- Lets air into a reagent bottle as a hand pump draws liquid out, 1 ml a stroke in about a second. It also holds the pump's rear cover to the valve block.
- The user removes it, without a special tool, to fit a drying tube.
- Depths count inward from the cover's flat Ø18 pad, which has a Ø8.4 hole.
- The block's M8 × 1 port opens 9.3 mm in and is tapped to 16.8 mm; its floor is at 18.8 mm.
- A Ø2.4 air riser from the bottle enters the port from below, its nearer edge 15.6 mm in. It must stay open.
- Meets reagent vapour, and steam at 121 °C.
- 20,000 a year.

One small screw can do both jobs if it is hollow: the head clamps the cover and the air passes through the middle. PP stands the vapour and the autoclave, and a split mould forms the outside thread.

The stem is 15.3 mm long. It engages 6 mm of the port's thread and stops 0.3 mm short of the riser, so it never covers the air path. Its bore is about Ø4.4 at the inner end, which leaves some 1.2 mm of wall under the thread.

The head is Ø17, just inside the pad. Air enters by a Ø1.2 hole in its centre. One millilitre a second through 1.13 mm² moves at about 0.9 m/s, far too slowly to hold back the pump.

A slot 10 mm long and 1.8 mm wide in the head takes a coin. The air hole opens in its floor, so the hole is only 1.4 mm long and needs just a short core pin.

CAD program (build123d, mm):

```python
"""Vent cap."""

from build123d import *

FALL = 0.07  # of shoulders that are moulded sideways
VENT_D = 8
VENT_HEAD_D = 17
VENT_STEM = 15.3


def turned(*corners, rounds=()):
    """A solid round z from (radius, z) corners; rounds: (corner's index, radius)."""
    with BuildPart() as body:
        with BuildSketch(Plane.XZ) as outline:
            Polygon(*corners, align=None)
            for index, radius in rounds:
                fillet(outline.vertices().sort_by_distance(corners[index])[0], radius)
        revolve(axis=Axis.Z)
    return body.part


def bar(xs, ys, zs):
    return Solid.make_box(*(abs(b - a) for a, b in (xs, ys, zs)), Plane((min(xs), min(ys), min(zs))))


head = VENT_HEAD_D / 2
with BuildPart() as cap:
    add(turned((2.2, -VENT_STEM), (VENT_D / 2, -VENT_STEM), (VENT_D / 2, 0), (head, (head - VENT_D / 2) * FALL), (head, 1.6), (head - 3, 2.8), (0.6, 3),
               (0.6, 0.4), (2, 0.4)))
    add(bar((-5, 5), (-0.9, 0.9), (1.8, 4)), mode=Mode.SUBTRACT)  # coin slot

result = cap.part
```
